- Job: carry the welding wire's reel on the side of a robot's turntable, and hold the end of the wire's conduit.
- Datum: a machined pad on the turntable's flank, 74 x 60 mm, with four M8 threads on 50 x 36 mm.
- The reel's axis is horizontal, square to the pad, 153 mm behind the pad's centre and 154 mm above it.
- Bought reel hub: 84 mm foot with two M6 threads 66 mm apart. The reel is 300 mm across and 103 mm wide, starts 19 mm from the hub's foot, and weighs 18 kg full.
- The robot's elbow motor sweeps past behind the reel, up to 100 mm out from the pad.
- The conduit's coupling has an M10x1 thread and must sit beyond the reel's rim, above and behind.
- The turntable starts and stops sharply all day.
- 400 a year.

The sweeping motor rules out a flat plate on the pad. I need a bracket that steps out over 100 mm and then rises. One piece of 6 mm S235, cut by laser and folded three times, does it: a foot on the pad, a shelf 114 mm wide, and an upright plate whose near face is 113 mm out. That clears the motor by 13 mm.

The full reel's centre hangs about 190 mm from the pad. With the hub, 18.5 × 9.81 × 0.19 = 34 N m bends the shelf at the foot. Its section modulus is 114 × 6² / 6 = 684 mm³, so it sees 50 MPa at rest. The reel also hangs 0.13 m behind the shelf's middle; that twist of 24 N m adds about 18 MPa of shear. This leaves a reserve for hard starts.

The upright plate leans back from the shelf past the reel's axis and narrows toward its top. There the third fold makes a small tab on the reel's side, tapped M10x1 for the coupling. At 6 mm the sheet is thick enough to hold that thread without a nut. Powder coating finishes it.

CAD program (build123d, mm):

```python
"""Reel holder. The origin is on the turntable's axis at the robot's foot, with x ahead and z up; the pad's centre is at (18, 125, 340), and its face looks to +y."""

import math
from typing import NamedTuple
from build123d import *

PITCH = {3: 0.5, 4: 0.7, 5: 0.8, 6: 1, 8: 1.25, 10: 1.5}
CLEAR = {3: 3.4, 4: 4.5, 5: 5.5, 6: 6.6, 8: 9, 10: 11}
WAYS = {"+X": (1, 0, 0), "-X": (-1, 0, 0), "+Y": (0, 1, 0), "-Y": (0, -1, 0), "+Z": (0, 0, 1), "-Z": (0, 0, -1)}
HERE = Location()


def on(way, x=0, y=0, z=0):
    """A place on a face that looks that way."""
    return Plane((x, y, z), x_dir=(0, 1, 0) if way[1] == "X" else (1, 0, 0), z_dir=WAYS[way]).location


def up(place, height):
    return place * Pos(0, 0, height)


def corners(place, length, width):
    return [place * Pos(u * length / 2, v * width / 2, 0) for u, v in ((1, 1), (-1, 1), (-1, -1), (1, -1))]


def pair(place, apart):
    return [place * Pos(u * apart / 2, 0, 0) for u in (1, -1)]


def lifted(places, height):
    return [up(place, height) for place in places]


def spun(profile, place=HERE):
    """A body of revolution through (radius, height) points."""
    with BuildPart() as body:
        with BuildSketch(Plane.XZ):
            Polygon(*profile, align=None)
        revolve(axis=Axis.Z)
    return place * body.part


def slab(place, outline, height, corner=0, taper=0):
    """An outline with rounded corners, drawn along a place's z."""
    with BuildPart() as body:
        with BuildSketch() as section:
            Polygon(*outline, align=None)
            if corner:
                fillet(section.vertices(), corner)
        extrude(amount=height, taper=taper)
    return place * body.part


def oblong(x0, x1, y0, y1):
    return [(x0, y0), (x1, y0), (x1, y1), (x0, y1)]


def block(x0, x1, y0, y1, z0, z1, corner=0, taper=0):
    return slab(Pos(0, 0, z0), oblong(x0, x1, y0, y1), z1 - z0, corner, taper)


class Cut(NamedTuple):
    """A feature at each of its spots; a spot's z looks out of the metal."""
    kind: str
    spots: list
    size: object  # a diameter, or length, width and corner radius
    depth: float
    rough: float = 0  # diameter that is open before the cut
    through: bool = False
    pitch: float = 0
    lead: float = 0  # chamfer at the mouth


def drilled(spots, d, depth):
    return Cut("drill", spots, d, depth, through=True)


def tapped(spots, m, depth, through=False, pitch=0):
    return Cut("tap", spots, m, depth, through=through, pitch=pitch or PITCH[m])


def tap_drill(cut):
    """Diameter and full depth of the hole under a thread."""
    return round((cut.size - cut.pitch) * 20 + 0.01) / 20, cut.depth + (0 if cut.through else 3 * cut.pitch)


def drill_point(d):
    return d / 2 / math.tan(math.radians(70))


def cutter(cut):
    """The metal that one feature takes away."""
    if cut.kind in ("keyseat", "notch"):
        with BuildPart() as seat:
            with BuildSketch():
                SlotOverall(*cut.size[:2])
            extrude(amount=-cut.depth)
        return seat.part
    if isinstance(cut.size, tuple):
        length, width, corner = cut.size
        low, high = (0, cut.depth + 1) if cut.kind == "face" else (-cut.depth, 0)
        return block(-length / 2, length / 2, -width / 2, width / 2, low, high, corner)
    r = cut.size / 2
    if cut.kind == "face":
        return spun(oblong(0, r, 0, cut.depth + 1))
    if cut.kind == "back":
        return spun(oblong(cut.rough / 2, r, -cut.depth, 0))
    if cut.kind == "cone":
        return spun([(0, 0), (r, 0), (0, -r)])
    if cut.kind in ("tap", "ream") and not cut.through:
        core, depth = tap_drill(cut) if cut.kind == "tap" else (cut.size - 0.2, cut.depth + 1.5)
        return spun([(0, 0), (r, 0), (r, -cut.depth), (core / 2, -cut.depth), (core / 2, -depth), (0, -depth - drill_point(core))])
    mouth = [(r + cut.lead, 0), (r, -cut.lead)] if cut.lead else [(r, 0)]
    return spun([(0, 0), *mouth, (r, -cut.depth), (0, -cut.depth)])


def machine(cuts):
    """Takes the features out of the part that is being built."""
    for cut in cuts:
        tool = cutter(cut)
        add([spot * tool for spot in cut.spots], mode=Mode.SUBTRACT)


class Leaf(NamedTuple):
    """A flange, folded up from the edge a to b of an earlier leaf (0: the floor), which lies to the left of that edge."""
    parent: int
    a: tuple
    b: tuple
    angle: float
    length: float
    corner: float = 0


class Sheet(NamedTuple):
    thickness: float
    radius: float
    place: Location  # the floor's underside
    outline: list
    leaves: tuple = ()
    corner: float = 0


def hinge(leaf):
    """A leaf's edge in its parent: x along the edge from b to a, y away from the parent."""
    return Pos(*leaf.b, 0) * Rot(0, 0, math.degrees(math.atan2(leaf.a[1] - leaf.b[1], leaf.a[0] - leaf.b[0])))


def bend_axis(sheet, leaf):
    return sheet.thickness + sheet.radius if leaf.angle > 0 else -sheet.radius


def leaf_places(sheet):
    places = [sheet.place]
    for leaf in sheet.leaves:
        height = bend_axis(sheet, leaf)
        places.append(places[leaf.parent] * hinge(leaf) * Pos(0, 0, height) * Rot(leaf.angle, 0, 0) * Pos(0, 0, -height))
    return places


def leaf_face(leaf):
    with BuildSketch() as face:
        Rectangle(math.dist(leaf.a, leaf.b), leaf.length, align=(Align.MIN, Align.MIN))
        if leaf.corner:
            fillet(face.vertices().group_by(Axis.Y)[-1], leaf.corner)
    return face.sketch


def folded(sheet):
    places = leaf_places(sheet)
    with BuildPart() as body:
        add(slab(sheet.place, sheet.outline, sheet.thickness, sheet.corner))
        for leaf, place in zip(sheet.leaves, places[1:]):
            edge, width = places[leaf.parent] * hinge(leaf), math.dist(leaf.a, leaf.b)
            root = Face(Wire.make_polygon([(0, 0, 0), (width, 0, 0), (width, 0, sheet.thickness), (0, 0, sheet.thickness)]))
            add(edge * Solid.revolve(root, abs(leaf.angle), Axis((0, 0, bend_axis(sheet, leaf)), (leaf.angle, 0, 0))))
            add(place * Solid.extrude(leaf_face(leaf).face(), (0, 0, sheet.thickness)))
    return body.part


CHEEK = 122
HOLDER_PAD = on("+Y", 18, CHEEK + 3, 340)
HOLDER_SCREWS = corners(HOLDER_PAD, 50, 36)
HOLDER_OUTLINE = [(-60, 394), (54, 394), (54, 415), (-244, 695), (-296, 680), (-312, 640), (-151, 402)]
HOLDER_T, HOLDER_REACH, HOLDER_FOOT = 6, 95, 114
HOLDER_FACE = HOLDER_PAD.position.Y + HOLDER_REACH + 4 * HOLDER_T
HOLDER = Sheet(HOLDER_T, HOLDER_T, on("-Y", y=HOLDER_FACE), HOLDER_OUTLINE, (
    Leaf(0, *HOLDER_OUTLINE[:2], 90, HOLDER_REACH),
    Leaf(1, (HOLDER_FOOT, HOLDER_REACH), (0, HOLDER_REACH), -90, 68, 8),
    Leaf(0, *HOLDER_OUTLINE[4:6], -90, 36, 5)))
SPINDLE_AT, SPINDLE_SCREWS = on("+Y", -135, HOLDER_FACE, 494), 66
LINER_AT = leaf_places(HOLDER)[3] * Pos(math.dist(*HOLDER_OUTLINE[4:6]) / 2, 22, HOLDER_T)
HOLDER_CUTS = [drilled(lifted(HOLDER_SCREWS, HOLDER_T), CLEAR[8], HOLDER_T), drilled(pair(SPINDLE_AT, SPINDLE_SCREWS), CLEAR[6], HOLDER_T),
               tapped([LINER_AT], 10, HOLDER_T, through=True, pitch=1)]
sheet = HOLDER
cuts = HOLDER_CUTS

with BuildPart() as piece:
    add(folded(sheet))
    machine(cuts)

result = piece.part
```
